In a two-stage vacuum ejector the second stage sucks through a valve that must shut by itself once the first stage has made a deeper vacuum. This part is the moving member of that valve.

- It lies on the flat floor of a pocket in an aluminium body, 10.4 mm wide and 11.4 mm high, with corners rounded by 0.7 mm. Heights count from the pocket's lower wall
- Air opening in the floor: 7.4 mm wide, from 3.9 to 8.9 mm high, centred
- A bar on the neighbouring housing, 9 mm wide, stands 0.75 mm off the floor from 0.2 to 2.2 mm high
- 4 mm is free behind it for opening
- When shut, up to 0.1 MPa presses it on the opening: 3.5 N over 35 mm²
- Filtered, dry air at 5 to 50 °C
- One per ejector, 30,000 a year

The valve has to open on suction alone and close without a spring, so a plain rubber sheet does the work of seal, hinge and return. It is die-cut from 1 mm NBR, since a flat outline needs no mould.

The housing's bar squeezes the lower edge from 1 to 0.75 mm, a quarter of its thickness, which holds the flap without glue or a pin. Between the bar and the opening 1.7 mm stays free, and the flap bends there.

At 10 x 10.3 mm it overlaps the opening by 1.3 mm at each side and 1.4 mm at the top, so it still covers the edge if it lies slightly off centre. The pocket leaves 0.2 mm at each side, enough for the flap to swing without rubbing. The 1 mm corner radii keep it clear of the pocket's rounded corners.

CAD program (FreeCAD, mm):

```python
"""Check flap."""

import FreeCAD as App
import Part
from FreeCAD import Vector

FLAP_T = 1
FLAP_W = 10
FLAP_H = 10.3
CORNER_R = 1

flap = Part.makeBox(FLAP_T, FLAP_W, FLAP_H, Vector(0, -FLAP_W / 2, 0))

# Round the four corners, whose edges run through the thickness
corners = [e for e in flap.Edges if e.BoundBox.XLength > FLAP_T / 2]
flap = flap.makeFillet(CORNER_R, corners)

result = flap
Part.show(result)
```
